Modules of a home battery tower connect through a plug that floats over a window in each module's steel floor. We need the gasket between the plug's flange and that floor. It must keep out dust and water jets (IP55) and bring the plug back near its middle before the next mating.

Sizes are from the plug's centre. The flange is 68 x 156 mm with 10 mm corners, and washers on four posts stop it 3.5 mm above the floor. The posts stand at ±22, ±68 mm, on feet 10 mm across. The floor's window is 54 x 112 mm. A skirt, 55.6 x 109.6 mm with 13.3 mm corners, reaches 2 mm down from the flange. The plug must still be able to shift 2 mm any way. The floor is flat for 35 mm to each side across the plug's width. We need 100,000 a year.

The gasket has to seal a 3.5 mm gap and still let the plug move, so I use soft foam, 5 mm thick. Squeezed by 30%, it presses the flange up against its washers, and it can shear when the plug shifts 2 mm.

The outline follows the flange, 68 x 156 mm. The 56 x 112 mm window leaves 0.2 mm beside the skirt across the width and 1.2 mm at each end. Past that play the foam pushes the skirt back, though lengthwise the plug may lie 1.2 mm off.

Four 10.2 mm holes fit round the posts' feet. They hold the gasket in place on the floor, so it needs no glue.

It is flat, so a steel-rule die cuts it in one stroke. The long sides are 6 mm wide, and the narrowest web, outside the post holes, is 4.9 mm.

CAD program (build123d, mm):

```python
"""Plug gasket."""

from build123d import *

plug_foam = 5
plug_flange = (68, 156)
float_posts = [(x, y) for x in (-22, 22) for y in (-68, 68)]
post_foot = 10


def level(z):
    return Plane.XY.offset(z)


def drill(places, d, z0, z1, taper=0):
    with BuildSketch(level(z0)) as holes:
        with Locations(*places):
            Circle(d / 2)
    extrude(holes.sketch, z1 - z0, taper=taper, mode=Mode.SUBTRACT)


def flat(size, r, t, window=None, holes=()):
    """A rounded rectangle of sheet, with a (size, radius) window and (places, diameter) holes."""
    with BuildPart() as p:
        with BuildSketch():
            RectangleRounded(*size, r)
            if window:
                RectangleRounded(*window[0], window[1], mode=Mode.SUBTRACT)
        extrude(amount=t)
        for places, d in holes:
            drill(places, d, 0, t)
    return p.part


plug_gasket = dict(size=plug_flange, r=10, t=plug_foam, window=((56, 112), 13), holes=[(float_posts, post_foot + 0.2)])

result = flat(**plug_gasket)
```
